We need a cover for the encoder at the back of a servo motor, IP65, -25 to +55 °C, 20,000 a year. Measure from its joint face on the rear shield, z pointing away from the motor, x to the cable side.

The shield offers a round lip 51.8 across and 4 high, with a 49 x 1.5 O-ring in a groove 49.6 across its floor, z 1 to 3. It has M3 threads, 4 deep, at (26.4, 16.6) and every 90° round the axis. M3 screw heads of the shield lie flush at (16.6, 26.4) and every 90°.

Inside, the encoder reaches 24 from the axis, and its socket and a loop of 3.5 mm cores reach z 17.1. The cable leaves towards +x through an M10 x 1 gland with a 13 mm collar. Stay within 60 square, leave the way free for 8.5 mm mounting-screw heads at (24.7, 24.7) and every 90°, and end before z 30.

The cap only has to keep water out and hold a gland, so I mould it in PA6-GF30. It draws off along its axis, with one slide for the gland's hole, which is tapped M10 x 1 afterwards.

The bore is 52 mm at the O-ring. That leaves (52 - 49.6)/2 = 1.2 mm for a 1.5 mm cord, a squeeze of about 20%, so this diameter is held to ±0.12 mm. The cup is 56 mm outside and 22 deep, with a 2 mm end wall; the 20 mm inside clears socket and loop by nearly 3 mm.

A square base 6.5 mm high carries the four screws outside the seal. Their 5.6 mm heads clear the cup by 0.5 mm. Blind holes from below core out the thick lobes, so they don't sink.

The gland sits on a flat 14 mm wide at z 13. Its 13 mm collar then lies fully above the base and below the rounded end, with about 3.5 mm of thread.

The model, in CadQuery:

```python
"""Encoder cap."""

import math
import cadquery as cq

FRAME = 60
HOUSING_L = 50
DRAFT = 0.5  # taper of the motor's housing, which sets the size of the cap's outline; the cap's own draft is CAP_DRAFT
RELIEF, RELIEF_R, EDGE_R = 20, 4.5, 1.5  # corner reliefs: wall from the middle, root radius, edge radius
LOBE_SCREW = (16.6, 26.4)  # in the lobes beside the reliefs
M3_CLEAR = 3.4
SHIELD_T = 4
CAP_Z = HOUSING_L + SHIELD_T
CAP_BASE, CAP_D, CAP_L, CAP_R, CAP_EDGE_R, CAP_DRAFT = 6.5, 56, 22, 1.5, 0.5, 1
CAP_BORE, CAP_WALL = 52, 2
CAP_CORES = ((3.4, LOBE_SCREW), (2.2, (11.7, 26.7)), (2.2, (-11.7, 26.7)))  # diameter and place
CAP_GLAND_X, CAP_GLAND_Z, CAP_PAD_W = 29.4, 13, 14
GLAND_THREAD = 10
GLAND_TAP_DEPTH = 6.5


def slope(length, angle):
    return length * math.tan(math.radians(angle))


def pinwheel(x, y):
    return [(x, y), (-y, x), (-x, -y), (y, -x)]


CAP_SCREWS = pinwheel(*reversed(LOBE_SCREW))
CAP_GLAND = cq.Plane((CAP_GLAND_X, 0, CAP_GLAND_Z), (0, 1, 0), (1, 0, 0))


def frame_section(z=0, edge=EDGE_R):
    """The square with four corner reliefs that housing, shield and cap share, as large as it is at z, here counted from the motor's mounting face; the cap's joint face lies at CAP_Z."""
    inset = slope(z, DRAFT)
    half, wall = FRAME / 2 - inset, RELIEF - inset
    return (
        cq.Sketch()
        .rect(2 * half, 2 * half)
        .push(pinwheel(wall + half / 2, wall + half / 2))
        .rect(half, half, mode="s")
        .reset()
        .vertices("not (>X or <X or >Y or <Y)")
        .fillet(RELIEF_R + inset)
        .reset()
        .vertices(">X or <X or >Y or <Y")
        .fillet(edge - inset)
        .reset()
    )


def cones(points, r1, r2, height):
    """Tapered cores standing on the joint face."""
    cone = cq.Solid.makeCone(r1, r2, height)
    return cq.Workplane("XY").pushPoints(points).eachpoint(lambda loc: cone.moved(loc), True)


def cap_room():
    depth = CAP_L - CAP_WALL
    return (
        cq.Workplane("XZ")
        .polyline([
            (0, 0),
            (CAP_BORE / 2 + 0.3, 0),
            (CAP_BORE / 2, 0.6),
            (CAP_BORE / 2 - slope(depth, 0.6), depth),
            (0, depth),
        ])
        .close()
        .revolve(360, (0, 0), (0, 1))
        .faces(">Z")
        .edges()
        .fillet(1)
    )


def cap_pad():
    """The flat under the encoder cable's gland."""
    r = CAP_PAD_W / 2
    bottom = -(CAP_GLAND_Z - CAP_BASE + 3 * CAP_EDGE_R)
    return (
        cq.Workplane(CAP_GLAND)
        .moveTo(-r, bottom)
        .lineTo(r, bottom)
        .lineTo(r, 0)
        .threePointArc((0, r), (-r, 0))
        .close()
        .extrude(-4)
        .faces(">X")
        .edges()
        .fillet(CAP_EDGE_R)
    )


def cap_moulding():
    base = (
        cq.Workplane("XY")
        .placeSketch(frame_section(CAP_Z))
        .extrude(CAP_BASE, taper=CAP_DRAFT)
        .faces(">Z")
        .edges()
        .fillet(CAP_EDGE_R)
    )
    dome = (
        cq.Workplane(obj=cq.Solid.makeCone(CAP_D / 2, CAP_D / 2 - slope(CAP_L, CAP_DRAFT), CAP_L))
        .faces(">Z")
        .edges()
        .fillet(CAP_R)
    )
    cap = base.union(dome).union(cap_pad()).cut(cap_room())
    cap = cap.cut(cones(CAP_SCREWS, M3_CLEAR / 2 + 0.07, M3_CLEAR / 2, CAP_BASE))
    # The lobes are cored out
    for size, place in CAP_CORES:
        cap = cap.cut(cones(pinwheel(*place), size / 2, size / 2 - 0.1, CAP_BASE - CAP_WALL))
    return cap


moulding = cap_moulding()

result = moulding.cut(cq.Workplane(CAP_GLAND).circle(GLAND_THREAD / 2).extrude(-GLAND_TAP_DEPTH))
```
